This piece carries a servo motor on its machine and holds the front bearing and oil seal; 20,000 are needed a year. From the mounting face, the machine takes a 95 h7 spigot 3 mm high and four M6 screws on a 115 mm circle in a 100 mm square, the 42 x 6 mm seal lies from 2 mm ahead to 4 mm behind, and the 62 x 16 mm bearing from 7 to 23 mm behind, clamped by a plate with four M3 screws on a 73 mm circle. The motor's frame meets it 30 mm behind with a 92 mm pilot seat, an O-ring and four M5 threads, one a side, at (-28.8, -45) and its quarter turns; the bearing brings 1.14 kN radially and 196 N axially, and 86 mm coil ends reach to 26.7 mm behind the face.

At this volume a die casting in A380 pays, parted at the mounting face. The faces that locate something are machined: spigot, bearing seat, seal bore, rear pilot and joint faces.

The M5 screws have to go in from the front, where the machine's face will lie. Each head therefore sits in an edge notch 6.3 mm deep, which puts a 5 mm head 1.3 mm below the face. The notches stop just short of the spigot.

Behind the 10 mm flange the corners are cut back to a 49.5 mm radius. That leaves about 7.6 mm from each mounting hole's centre to the body, enough for an M6 head.

The bearing sits in a hub with a wall of about 3.5 mm. Its M3 threads lie outside that wall, so four ribs carry them out to the rim. The hub face stops 0.15 mm short of the bearing's rear face, so that the plate clamps the ring and not the casting. Pockets core out the thick ends of each side.

The part in CadQuery (millimetres):

```python
"""Front bracket."""

from math import radians, tan
import cadquery as cq

COVER_LEN = 35
PLATE_LEN = 9
REAR_LEN = 32.5
FRAME_LEN = 58.5
FRONT_LEN = 30
PLATE_Z = COVER_LEN
REAR_Z = PLATE_Z + PLATE_LEN
FRAME_Z = REAR_Z + REAR_LEN
FRONT_Z = FRAME_Z + FRAME_LEN
FACE_Z = FRONT_Z + FRONT_LEN  # the mounting face
STOCK = 0.5  # on cast and extruded faces that are machined
DRAFT = 1  # outside of the die castings
CORE_DRAFT = 2
SHALLOW_DRAFT = 4
LEAD_IN = 0.5
EDGE = 0.3  # the smaller lead-in
PILOT_PLAY = 0.03  # H7/g6; comes off the pilot
DRILL_POINT = 140
TAP_DRILL = {2.5: 2.05, 3: 2.5, 4: 3.3, 5: 4.2, 8: 6.8}
CLEARANCE = {2.5: 2.9, 3: 3.4, 4: 4.5, 5: 5.5}
SIDES = (0, 90, 180, 270)
FLANGE = 100
FLANGE_CORNERS = 130
FLANGE_T = 10
MOUNT_PCD = 115
MOUNT_HOLE = 7
SPIGOT_D = 94.98  # 95 h7
SPIGOT_H = 3
RECESS_D = 84.5
RECESS_FLOOR = 1.5  # under the mounting face
BOSS_D = 64
CORNER = 33  # the bolt reliefs begin this far from the middle of a side
CORNER_R = 49.5
CORNER_EDGE_R = 1
LAND_D = 100
LAND_H = 0.7
NOTCH_W = 10.5
NOTCH_DEPTH = 6.3
SIDE_CORE = (-20.3, -45.1)  # core pin beside each screw
SIDE_POCKET = (17.5, 30.6, -47.8)  # at the other end of the side
SIDE_POCKET_R = 46.8
SIDE_POCKET_ROOF = 6.5
CORNER_GROOVE = (2.6, 3.6)  # under each corner of the flange
RIB_T = 2
RIB_PITCH = 7.2
TIE = (-4 * RIB_PITCH, -45)  # body screws, one to a side
TIE_SCREW = 5
TIE_BOSS_W = RIB_PITCH + RIB_T
FRAME_SEAT_D = 92  # for the front bracket's pilot
PILOT_H = 4.2
FRONT_BEARING = (30, 62, 16)  # 6206, the locating bearing
FRONT_BEARING_Z = FACE_Z - 23
SEAT_PLAY = 0.01  # H6
OIL_SEAL = (30, 42, 6)  # type TC
OIL_SEAL_Z = FACE_Z + SPIGOT_H - 1 - OIL_SEAL[2]
SEAL_MOUTH_D = 45
SEAL_STOP_D = 39
SEAL_STOP_T = 1.2
RING_RELIEF_D = 55
FRONT_ROOM_D = 87
FRONT_WALL = 3
FRONT_HUB_D = 69
RETAINER_D = (54, 84)
HUB_FACE_D = RETAINER_D[1] + 1
RETAINER_PCD = 73
RETAINER_SCREW = (3, 10)
RETAINER_THREAD = (8, 10)  # tapped, drilled
RETAINER_NIP = 0.15  # the outer ring stands this proud of the hub, so that a ring 0.12 under width is still clamped


def on_sides(tool, start=0):
    """The tool repeated about the axis, once to a side."""
    return cq.Workplane().newObject([tool.rotate((0, 0, 0), (0, 0, 1), start + a).val() for a in SIDES])


def section(points):
    """Half section of a round shape, from (diameter, z) points."""
    return cq.Workplane("XZ").polyline([(d / 2, z) for d, z in points]).close()


def patch(x0, x1, y0, y1):
    return cq.Sketch().push([((x0 + x1) / 2, (y0 + y1) / 2)]).rect(abs(x1 - x0), abs(y1 - y0)).reset()


def drafted(outline, z, height, angle=DRAFT):
    """The outline at z, drawn up or down by height, and narrowing by the draft angle."""
    prism = cq.Workplane().placeSketch(outline).extrude(abs(height), taper=angle)
    return (prism if height > 0 else prism.mirror("XY")).translate((0, 0, z))


def flare(length, angle):
    """What a diameter gains over a length of draft."""
    return 2 * length * tan(radians(angle))


def gusset_core(x0, x1, y, radius, corner, z, height, angle):
    """A drafted core outside a circle, between x0 and x1 and short of the line at y."""

    def outline(inset):
        return (
            patch(x0 + inset, x1 - inset, y + inset, 0)
            .circle(radius + inset, mode="s")
            .vertices()
            .fillet(corner - inset)
        )

    end = outline(flare(abs(height), angle) / 2).moved(cq.Location(cq.Vector(0, 0, height)))
    return cq.Workplane().placeSketch(outline(0), end).loft(ruled=True).translate((0, 0, z))


def pin(d, z, height, angle=CORE_DRAFT):
    """A core pin or boss: d across at z, narrowing toward z + height."""
    return section([(0, z), (d, z), (d - flare(abs(height), angle), z + height), (0, z + height)]).revolve()


def tapped(size, thread, drill):
    """A blind tapped hole, going up from the origin."""
    core = TAP_DRILL[size]
    return section([(0, 0), (size, 0), (size, thread), (core, thread), (core, drill), (0, drill + point(core))]).revolve()


def point(d):
    """Length of a drill's point."""
    return d / 2 / tan(radians(DRILL_POINT / 2))


SEAT_TOP = FRONT_BEARING_Z + FRONT_BEARING[2] - FACE_Z
HUB_END = FRONT_BEARING_Z + RETAINER_NIP - FACE_Z
SEAL_FLOOR = OIL_SEAL_Z - FACE_Z
FRONT_SEAT_D = FRONT_BEARING[1] + SEAT_PLAY
FRONT_PILOT_D = FRAME_SEAT_D - PILOT_PLAY
FRONT_PILOT_END = -FRONT_LEN - PILOT_H
SEAL_BORE = [(SEAL_MOUTH_D, SPIGOT_H), (OIL_SEAL[1], SPIGOT_H - 0.6), (OIL_SEAL[1], SEAL_FLOOR)]
BEARING_BORE = [(FRONT_SEAT_D + 2 * LEAD_IN, HUB_END), (FRONT_SEAT_D, HUB_END + LEAD_IN), (FRONT_SEAT_D, SEAT_TOP),
                (RING_RELIEF_D, SEAT_TOP), (RING_RELIEF_D, SEAL_FLOOR - SEAL_STOP_T), (SEAL_STOP_D, SEAL_FLOOR - SEAL_STOP_T)]

foot, roof, joint = -FRONT_LEN + LAND_H, -RECESS_FLOOR - FRONT_WALL, -FRONT_LEN - STOCK
pilot_end, hub_end, top = FRONT_PILOT_END - STOCK, HUB_END - STOCK, SPIGOT_H + STOCK
big, below = 2 * FLANGE, FRONT_PILOT_END - 1

flange = cq.Sketch().rect(FLANGE, FLANGE).circle(FLANGE_CORNERS / 2, mode="i").vertices().fillet(2)
relief = (
    patch(CORNER - 0.3, FLANGE, CORNER - 0.3, FLANGE)
    .circle(CORNER_R - 0.3, mode="s")
    .vertices(cq.selectors.BoxSelector((0, 0, -1), (CORNER_R, CORNER_R, 1)))
    .fillet(1)
)

land = patch(-CORNER - 2, TIE[0] + TIE_BOSS_W / 2 - 1, -FLANGE / 2 - 1, -CORNER)
shadow_gap = (
    cq.Workplane(origin=(0, 0, foot))
    .rect(big, big)
    .circle(LAND_D / 2)
    .extrude(-LAND_H - STOCK)
    .cut(on_sides(cq.Workplane(origin=(0, 0, joint)).placeSketch(land).extrude(foot - joint)))
)

(width, depth), root = CORNER_GROOVE, 2 * CORNER_R + 0.2
lean = flare(depth, SHALLOW_DRAFT)
groove = (
    section([(root, -FLANGE_T), (root + 2 * width, -FLANGE_T),
             (root + 2 * width - lean, depth - FLANGE_T), (root + lean, depth - FLANGE_T)])
    .revolve()
    .intersect(drafted(patch(CORNER + 1, FLANGE, CORNER + 1, FLANGE), -FLANGE_T, depth, SHALLOW_DRAFT))
)

rib = drafted(patch(FRONT_SEAT_D / 2, FRONT_ROOM_D / 2 + 2, -3.55, 3.55), roof, hub_end - roof, 1.5)
room = (
    pin(FRONT_ROOM_D, pilot_end, roof - pilot_end, 1.3)
    .cut(pin(FRONT_HUB_D + flare(roof - hub_end, CORE_DRAFT), roof, hub_end - roof))
    .faces(">Z")
    .edges()
    .fillet(1)
    .cut(on_sides(rib, 45))  # ribs that take the retainer's screws
)


def at_corner(edge):
    c = edge.Center()
    return max(abs(c.x), abs(c.y)) > FLANGE / 2 - 1 and abs(c.z + (FRONT_LEN + FLANGE_T) / 2) < 1


bracket = (
    drafted(flange, STOCK, -FRONT_LEN - STOCK)
    .cut(cq.Workplane().box(big, big, 5, centered=(True, True, False)))
    .cut(on_sides(drafted(relief, joint, -FLANGE_T - joint)))
    .edges()
    .filter(at_corner)
    .fillet(CORNER_EDGE_R)
    .cut(shadow_gap)
)

# spigot, recess and seal boss
spigot = cq.Workplane().circle(SPIGOT_D / 2).extrude(SPIGOT_H).faces(">Z").edges().chamfer(LEAD_IN)
slope = flare(top + RECESS_FLOOR, SHALLOW_DRAFT)
recess = section([(BOSS_D, top), (RECESS_D, top), (RECESS_D - slope, -RECESS_FLOOR), (BOSS_D + slope, -RECESS_FLOOR)]).revolve()
bracket = (
    bracket.union(spigot)
    .cut(recess)
    .edges("%CIRCLE")
    .filter(lambda e: abs(e.Center().z + RECESS_FLOOR) < 1e-3)
    .fillet(0.8)
)

# pilot for the frame, and the room for coil ends, hub, bearing and seal
pilot = (
    cq.Workplane(origin=(0, 0, -FRONT_LEN))
    .circle(FRONT_PILOT_D / 2)
    .extrude(-PILOT_H)
    .faces("<Z")
    .edges()
    .chamfer(EDGE)
)
bracket = bracket.union(pilot).cut(room)

# hub face, bearing seat and seal seat
bracket = bracket.cut(
    section([(0, below), (HUB_FACE_D, below), (HUB_FACE_D, HUB_END), *BEARING_BORE, (SEAL_STOP_D, SEAL_FLOOR),
             *SEAL_BORE[::-1], (0, SPIGOT_H)]).revolve()
)

bracket = bracket.cut(on_sides(groove))
mount_hole = cq.Workplane(origin=(MOUNT_PCD / 2, 0, 0)).circle(MOUNT_HOLE / 2).extrude(-FLANGE_T - 1)
tie_hole = cq.Workplane(origin=(*TIE, 0)).circle(CLEARANCE[TIE_SCREW] / 2).extrude(-FRONT_LEN - 1)
bracket = bracket.cut(on_sides(mount_hole, 45)).cut(on_sides(tie_hole))

# edge notches for the screw heads
notch = (
    cq.Workplane(origin=(TIE[0], TIE[1] - NOTCH_W / 2, 0))
    .slot2D(2 * NOTCH_W, NOTCH_W, 90)
    .extrude(-NOTCH_DEPTH)
)
bracket = bracket.cut(on_sides(notch))

retainer_hole = tapped(RETAINER_SCREW[0], *RETAINER_THREAD).translate((RETAINER_PCD / 2, 0, HUB_END))
bracket = bracket.cut(on_sides(retainer_hole, 45))

# these core out the thick ends of each side
side_core = pin(5.5, joint, -SIDE_POCKET_ROOF - joint, 1.3).translate((*SIDE_CORE, 0))
side_pocket = gusset_core(*SIDE_POCKET, SIDE_POCKET_R, 2.4, joint, -SIDE_POCKET_ROOF - joint, 1.3)
bracket = bracket.cut(on_sides(side_core)).cut(on_sides(side_pocket), clean=False)

result = bracket
```
